The top surface of a UAV's left wing must carry torsion and still let the crew look inside. A clear film will be laid over it.
- Datum: x outboard from the wing's root, y aft from the leading edge.
- It runs from a root rib at x = -2 to a tip face at x = 885, which turns 9° inward toward the rear.
- It seats on a leading edge that slopes at 30°, and ends 1.5 mm ahead of a hinge line at y = 514 that sweeps 21° forward.
- Crest height above the chord plane is 35.3 mm at the root (y = 195) and 14.8 mm at the tip (y = 63).
- Ribs stand every 78 mm from x = 119.5. A web at y = 66 closes a torsion box ahead of it.
- The main spar's web, 0.8 mm thick, stands at y = 161 at the root and sweeps 2.5° forward. The skin is glued to it too.
- A servo tray, x 38 to 118 and y 207 to 265, must lift out.
- Mean air load 0.44 kPa at 4 g.
- 25 a year.

Torsion puts the skin in shear, so I use 0.4 mm birch plywood with its grain at 45°. It is laser cut flat, then rolled.

The roll is a series of plain bends with flats between them, radii from 22 to 400 mm, and at most one bend runs through any opening.

To show the structure there are 52 openings in three rows, 21 mm wide at 39 mm pitch. The bars between them are 18 mm wide, and from x = 119.5 outboard every second one lies on a rib, so the skin keeps its glue faces there; the two bars nearer the root have no rib. The strip behind the first row is glued to the main spar, but the innermost opening bares the spar's edge over most of its 21 mm, a loss of about 2% of that joint, all of it at the root. That opening must end at y = 155 instead, which leaves over 4 mm of skin ahead of the spar's web. The first row starts behind the web at y = 66, which leaves the torsion box whole. Behind the servo three openings are shortened.

The tray's cut-out has 0.3 mm of play all round, and the skin stops 0.5 mm short of the tip face.

CAD program (build123d, mm):

```python
"""Left upper skin."""

import math
from functools import cache
from build123d import *

SPAN, CHORD_Z = 2500, 90
PLY = 2
CUT_PLAY = 0.3
BOOM_X = 349
BOOM_D = 18
CHEEK = 0.5
SOCKET_HALF = BOOM_D / 2 + CHEEK
WING_X = BOOM_X + SOCKET_HALF + PLY
SKIN, NOSE_R, RAMP = 0.4, 5, 5
WINGLET_T = 3
TOE = 9
TIP_X = SPAN / 2 - WINGLET_T - 1.5 - WING_X
SWEEP = 21
HINGE_Y = 514
HINGE_GAP = 3
SPAR_H = 10
SPAR_FRONT = HINGE_GAP / 2
ARC_SLOPES, TIP_SCALE = (90, 30, 15, 0), 0.28
WING_ARCS = {1: ((94, 520), 7), -1: ((65, 370), 5)}  # brow and crest radius at the root, and the slope of the straight run
WINDOW_X, WINDOW_PITCH, WINDOW_W, WINDOW_R = 22, 39, 21, 2.5
WINDOW_ROWS = [(18, 72, 0, 161, 4.1), (18, 197, 3.6, 399, 12.7), (16, 428, 12.8, 461, 14.6)]  # count; front and rear edge, each with its step forward
SHORT_WINDOWS, SHORT_WINDOW_Y = 3, 280  # behind the servo
ADHESIVE, FILM, FILM_INSET, BAND_OUT, BAND, BAND_X = 0.05, 0.03, 0.5, 0.12, 0.06, 690
WING_BENDS = {1: [(22, 15), (100, 12.5), (70, 8.5), (80, 2), (130, -3.5), (400, -7)], -1: [(15, 15), (90, 7.5), (90, 0), (800, -2.5), (800, -5)]}
WING_SERVO = dict(length=40, thick=20, high=46, head=12, holes=[(y, z) for y in (-24, 24) for z in (-5, 5)], arm=30, tray=(63, 17), posts=[(x, y) for x in (-58, 12.5) for y in (-24, 24)])
WING_SERVO_AT = (101, 246, 20)


def sin(degrees):
    return math.sin(math.radians(degrees))


def cos(degrees):
    return math.cos(math.radians(degrees))


def tan(degrees):
    return math.tan(math.radians(degrees))


def outline(points, radius=0):
    """A polygon with rounded corners."""
    turn = sum(a[0] * b[1] - a[1] * b[0] for a, b in zip(points, [*points[1:], points[0]]))
    with BuildSketch() as shape:
        Polygon(*(points if turn > 0 else points[::-1]), align=None)
        if radius:
            fillet(shape.vertices(), radius)
    return shape.sketch


def panel(x0, x1, y0, y1, radius=0):
    return outline([(x0, y0), (x1, y0), (x1, y1), (x0, y1)], radius)


def foil_edges(x, radii, run_slope, chord, end_high, side, out=0.0):
    """One side of a section at x, from the leading edge aft, standing off by out."""
    arcs, ramp_y, ramp_z = list(zip(radii, ARC_SLOPES, ARC_SLOPES[1:])), RAMP * cos(ARC_SLOPES[1]), RAMP * sin(ARC_SLOPES[1])
    left, crest = chord - ramp_y - sum(r * (sin(a) - sin(b)) for r, a, b in arcs), ramp_z + sum(r * (cos(b) - cos(a)) for r, a, b in arcs)
    back = (left * sin(run_slope) - (crest - end_high) * cos(run_slope)) / (1 - cos(run_slope))
    run = left - back * sin(run_slope)
    y, z, edges = 0, 0, []
    for r, a, b in [*arcs, (back, 0, -run_slope)]:
        cy, cz = y + r * sin(a), z - r * cos(a)
        edges.append(Edge.make_three_point_arc(*[(x, cy - (r + out) * sin(s), side * (cz + (r + out) * cos(s))) for s in (a, (a + b) / 2, b)]))
        y, z = cy - r * sin(b) + ramp_y * (len(edges) == 1), cz + r * cos(b) + ramp_z * (len(edges) == 1)
    nose, brow, *rest = edges
    return [nose, Edge.make_line(nose @ 1, brow @ 0), brow, *rest, Edge.make_line(edges[-1] @ 1, edges[-1] @ 1 + Vector(0, run, -side * run * tan(run_slope)))]


def creased(edges, bends, side, out):
    """The way of a skin over one side of a section: its flats touch the arcs."""
    nose, ramp, *arcs, run = edges
    laid, spot, slope = [nose], ramp @ 0, ARC_SLOPES[1]
    for radius, onward in bends:
        arc = next(arc for arc in arcs if side * (arc % 1).Z < sin(onward + 0.01))
        way, next_way, normal = Vector(0, cos(slope), side * sin(slope)), Vector(0, cos(onward), side * sin(onward)), Vector(0, -sin(onward), side * cos(onward))
        corner = spot + way * (((arc.arc_center - spot).dot(normal) + arc.radius) / way.dot(normal))
        setback = (radius + out) * tan((slope - onward) / 2)
        laid += [Edge.make_line(spot, corner - way * setback), Edge.make_tangent_arc(corner - way * setback, way, corner + next_way * setback)]
        spot, slope = corner + next_way * setback, onward
    return [*laid, Edge.make_line(spot, run @ 1)]


def wing_chord(x):
    """From the leading edge to the back of the rear spar, x outboard of the wing's root."""
    return HINGE_Y - x * tan(SWEEP) - SPAR_FRONT / cos(SWEEP)


def wing_edges(x, side, out=0.0):
    radii, run_slope = WING_ARCS[side]
    return foil_edges(x, [NOSE_R, *[r * (1 + (TIP_SCALE - 1) * x / TIP_X) for r in radii]], run_slope, wing_chord(x), SPAR_H / 2, side, out)


def wing_skin_edges(x, side, out=-SKIN):
    return creased(wing_edges(x, side, out), WING_BENDS[side], side, out)


def sheet_section(skin_edges, x, reach, out, thickness):
    """A sheet that stands off by out; reach gives the sides that it covers, each with its stretch of edges."""
    inner, outer = ([skin_edges(x, side, by)[stretch] for side, stretch in reach.items()] for by in (out, out + thickness))
    ends = [(a[-1] @ 1, b[-1] @ 1) for a, b in zip(inner, outer)] + [(inner[0][0] @ 0, outer[0][0] @ 0)]
    return Wire([*[edge for edges in inner + outer for edge in edges], *[Edge.make_line(*end) for end in ends[:2]]])


def tip_plane(inset=0.0):
    """The winglet's inner face, which toes out."""
    return Plane((TIP_X, 0, 0), x_dir=(-sin(TOE), cos(TOE), 0), z_dir=(cos(TOE), sin(TOE), 0)).offset(-inset)


def wing_windows():
    with BuildSketch() as windows:
        for row, (count, front, front_step, rear, rear_step) in enumerate(WINDOW_ROWS):
            for k in range(count):
                edges = [k + way * WINDOW_W / WINDOW_PITCH / 2 for way in (-1, 1)]
                ahead = [SHORT_WINDOW_Y if row == 1 and k < SHORT_WINDOWS else front - n * front_step for n in edges]
                xs = [WINDOW_X + n * WINDOW_PITCH for n in edges]
                add(outline([*zip(xs, ahead), *zip(xs[::-1], [rear - n * rear_step for n in edges[::-1]])], WINDOW_R))
    return windows.sketch


def servo_tray_outline(servo, play=0.0):
    """In the servo's own frame: its shaft points along +X from the origin."""
    middle, half = (servo["thick"] - servo["length"]) / 2, servo["holes"][-1][0] + 5 + play
    return panel(-servo["tray"][0] - play, servo["tray"][1] + play, middle - half, middle + half, 2.5 + play)


def wing_servo_opening(play=CUT_PLAY):
    return Pos(*WING_SERVO_AT[:2]) * servo_tray_outline(WING_SERVO, play)


def film_opening():
    return wing_servo_opening(CUT_PLAY + FILM_INSET)


WHOLE, BEHIND_NOSE, NOSE_AND_RAMP = slice(None), slice(1, None), slice(2)
SHEETS = {  # over a wing: the sides that each covers, its stand-off and thickness, and where it starts
    "upper skin": ({1: BEHIND_NOSE}, -SKIN, SKIN, -PLY), "lower skin": ({-1: BEHIND_NOSE}, -SKIN, SKIN, -PLY),
    "film": ({1: WHOLE, -1: NOSE_AND_RAMP}, ADHESIVE, FILM, -PLY), "tip band": ({1: WHOLE, -1: WHOLE}, BAND_OUT, BAND, BAND_X)}


def sheet_openings(name):
    return {"upper skin": [wing_windows(), wing_servo_opening()], "film": [film_opening()]}.get(name, [])


@cache
def wing_sheet(name):
    *layer, start = SHEETS[name]
    openings = sheet_openings(name)
    with BuildPart() as sheet:
        add(Solid.make_loft([sheet_section(wing_skin_edges, x, *layer) for x in (start, TIP_X + 5)], ruled=True))
        split(bisect_by=tip_plane(FILM_INSET), keep=Keep.BOTTOM)
        for opening in openings:
            extrude(opening, amount=CHORD_Z, dir=(0, 0, 1), mode=Mode.SUBTRACT)
    return sheet.part


result = wing_sheet('upper skin')
```
